An artificial hand's thumb sits on an aluminium bracket that is swung by hand round a fixed steel post, and this part is the bearing between them. Heights are from the wrist's aluminium top face, on which the bracket must also slide. The post is 7.94 mm across. The bracket's 10 mm bore runs from 2 to 7.9 mm up. Below it lies a steel plate, from 0.5 to 2 mm, with a 10.2 mm bore, which must be kept from dropping. Disc springs press on the bracket's top with 660 N, to give the swing some friction. A stop pin 2.5 mm thick passes 7.7 mm from the axis. Two sprung balls push the plate up with up to 80 N. A pinch puts 34 N on the thumb about 110 mm higher. It is greased once, and 200 are needed a year.

Aluminium sliding on aluminium under 660 N would gall, so phosphor bronze has to separate the faces as well as the bore. One turned piece does both.

The body is 10.03 mm across, a press fit in the bracket. It ends 0.2 mm below the bracket's top, so the springs press on the bracket and not on the bush. The bore is 8 mm.

The flange fills the 0.5 mm under the steel plate and holds it up. At 12.4 mm across it clears the stop pin by 0.25 mm. That width matters: the pinch tilts the thumb with 34 N × 110 mm = 3.7 N m, and the flange is held down with (660 - 80) N × 6.2 mm = 3.6 N m. The post takes the small rest through the bore. Spread evenly, the springs' force is about 9 MPa on its face.

The part in build123d (millimetres):

```python
"""Swing bush. The wrist's top face, from which heights are given, is at z = 17.5."""

from build123d import *

ROTOR_TOP = 17.5
DISC_Z = 18
HUB_TOP = 25.4
HUB_BORE = 10
SWING_FLANGE_D = 12.4
POST_D = 8


def turned(*points):
    """A profile of (diameter, z), revolved about z."""
    return Solid.revolve(Face(Wire.make_polygon([(d / 2, 0, z) for d, z in points])), 360, Axis.Z)


SWING_BUSH_D = HUB_BORE + 0.03
SWING_BUSH_OUTSIDE = [(HUB_BORE - 0.6, HUB_TOP - 0.2), (SWING_BUSH_D, HUB_TOP - 0.6), (SWING_BUSH_D, DISC_Z), (SWING_FLANGE_D, DISC_Z), (SWING_FLANGE_D, ROTOR_TOP)]

with BuildPart() as bush:
    add(turned((POST_D, HUB_TOP - 0.2), *SWING_BUSH_OUTSIDE, (POST_D, ROTOR_TOP)))

result = bush.part
```
